A humanoid's hip and waist drums each roll on a trunnion at the front, and this part holds the trunnion's plain bush to the fork that carries the drum. The bush is 18 mm inside, 20 mm outside and 8 mm long. The fork's arm is flat, with a 24 mm wide slot open at one end, and five M3 screws come through it on a 34 mm circle, 45° apart round the closed half. The drum's shoulder is 9 mm behind the arm's face and must be able to shift 1 mm towards it. The radial load reaches 3 kN when the joint gives its peak torque. Sixty are needed a year, for dry indoor use.

With 3 kN on a bush of 18 × 8 mm the pressure is 21 MPa, which a composite bush takes easily, so the ring can be as short as the bush. At 8 mm thick it leaves the 1 mm of shift in front of the drum's shoulder.

I turn it from 7075 bar: 41 mm outside, with a 20 mm bore and a lead-in on the side where the bush is pressed in. The M3 threads go right through and leave 5.5 mm of metal towards the bore and 2 mm outside.

The fork uses five holes, but I tap eight, evenly spaced. The ring then fits in any of eight positions, and nobody has to find the right one.

CAD program (build123d, mm):

```python
"""Bearing ring. Origin: the middle of the face towards the drum, where the bush is pressed in; the face at z = 8 lies on the fork's arm."""

import math
from build123d import *

LEAD = 0.3  # lead-in chamfer
ADD = Mode.ADD
CUT = Mode.SUBTRACT


def circle_of(frame, pcd, count, start=0):
    return [frame * Rot(0, 0, start + 360 * k / count) * Pos(pcd / 2, 0, 0) for k in range(count)]


def sketched(arcs):
    """A closed sketch from its corners' arcs (start, middle, end), joined by lines."""
    with BuildSketch() as sketch:
        with BuildLine():
            for (a, m, b), (c, _, _) in zip(arcs, arcs[1:] + arcs[:1]):
                if (a - b).length > 1e-6:
                    ThreePointArc(a, m, b)
                if (b - c).length > 1e-6:
                    Line(b, c)
        make_face()
    return sketch.sketch


def outline(*corners):
    """A sketch through corners (u, v) or (u, v, fillet radius)."""
    points, arcs = [Vector(*c[:2]) for c in corners], []
    for k, corner in enumerate(corners):
        p, r = points[k], corner[2] if len(corner) > 2 else 0
        a, b = (points[k - 1] - p).normalized(), (points[(k + 1) % len(points)] - p).normalized()
        half = math.acos(max(-1, min(1, a.dot(b)))) / 2
        run = r / math.tan(half)
        arcs.append((p + a * run, p + (a + b).normalized() * (r / math.sin(half) - r) if r else p, p + b * run))
    return sketched(arcs)


def turn(profile, frames=(Location(),), mode=ADD):
    """Revolves a profile of (radius, z) or (radius, z, fillet) about the z axis of each frame."""
    with BuildPart() as round_body:
        revolve(Plane.XZ * outline(*profile), Axis.Z)
    add([frame * round_body.part for frame in frames], mode=mode)


def bore(frames, d, a, b, mode=CUT):
    turn([(0, a), (d / 2, a), (d / 2, b), (0, b)], frames, mode)


SLEEVE_D = 18
RING_D, RING_PCD, RING_T = 41, 34, 8

r = SLEEVE_D / 2 + 1
with BuildPart() as ring:
    turn([(r + LEAD, 0), (RING_D / 2 - LEAD, 0), (RING_D / 2, LEAD), (RING_D / 2, RING_T - 1), (RING_D / 2 - 1, RING_T), (r, RING_T), (r, LEAD)])
    bore(circle_of(Location(), RING_PCD, 8), 3, 0, RING_T)

result = ring.part
```
